- One of four landing legs of a 25 kg drone; it should also soften the touchdown.
- Datum: a point on the bracket's face, 175 above the ground. The face leans 39° from the vertical, so the leg runs down and outward.
- The bracket's face is 44 wide, from 20 below the datum to 6 above it, measured along the leg.
- Two M5 screws, 22 apart, lie 7 below the datum.
- The foot stands flat on a bonded pad, 24 × 30 and 3 thick.
- Landing at 3 g: 188 N upward at the foot.
- Grass, sand and salt air.
- 240 a year; one shape for all four corners.

A plain blade can be leg and spring at once. I cut it by laser from 5 mm sheet and bend the foot on a brake.

The pad's centre ends up 160 mm outboard of the screws, so 188 N makes 30 N m there. The blade is 40 mm wide at the bracket, less two 5.5 mm holes: 29 × 5² / 6 = 121 mm³, and 249 MPa. 6061-T6 would be close to its yield of about 275 MPa; 7075-T6, at about 500, keeps half in reserve. Bare 7075 pits in salt air, and cracks start from the pits, so the leg must be anodised and sealed after bending.

Further down the moment falls, so the blade tapers to 30 mm, the pad's width. That saves weight and lets it flex over more of its length.

The straight part ends 207 mm from the datum, measured along the leg. A 51° bend then brings the 26 mm toe level on its pad. The inside radius is 25 mm, five times the thickness, because this hard alloy cracks in tight bends. Handbooks ask about six times for T6 at this thickness, so trial bends must come first.

The model, in CadQuery:

```python
"""Leg. The origin is the datum on the bracket's face; x points out of that face, and z up along the leg, 39 degrees off the vertical."""

import math
import cadquery as cq

LEG_ROOT, LEG_SPLAY, LEG_T, LEG_BEND, LEG_TOE, PAD_T = (87, 175), 39, 5, 25, 26, 3
LEG_W = (44, 30)  # the bracket's width, 4 more than the blade's there, and the foot's
LEG_SCREW = 11
BRACKET_DOWN = 20

BRACKET_HEEL, BRACKET_HOLE_Z = 6, -7


def leg_length():
    """From the leg's place down to its bend, so that the pad stands on the ground."""
    splay = math.radians(LEG_SPLAY)
    return (LEG_ROOT[1] - PAD_T - (LEG_BEND + LEG_T) * (1 - math.sin(splay))) / math.cos(splay)


def leg_outline(length):
    half = [(LEG_W[0] / 2 - 2, BRACKET_HEEL), (LEG_W[0] / 2 - 2, -BRACKET_DOWN), (LEG_W[1] / 2, 25 - leg_length()), (LEG_W[1] / 2, -length)]
    return half + [(-y, z) for y, z in half[::-1]]


knee, turn = leg_length(), 90 - LEG_SPLAY
blade = (
    cq.Workplane("YZ")
    .polyline(leg_outline(knee))
    .close()
    .extrude(LEG_T)
    .pushPoints([(side * LEG_SCREW, BRACKET_HOLE_Z) for side in (1, -1)])
    .circle(5.5 / 2)
    .cutBlind(LEG_T)
)

end = cq.Workplane("XY", origin=(0, 0, -knee))
bend = (
    end.center(LEG_T / 2, 0)
    .rect(LEG_T, LEG_W[1])
    .revolve(turn, (LEG_T / 2 + LEG_BEND, 0, 0), (LEG_T / 2 + LEG_BEND, -1, 0))
)
toe = (
    end.center(LEG_T / 2, 0)
    .rect(LEG_T, LEG_W[1])
    .extrude(-LEG_TOE)
    .rotate((LEG_T + LEG_BEND, 0, -knee), (LEG_T + LEG_BEND, -1, -knee), turn)
)

result = blade.union(bend).union(toe)
```
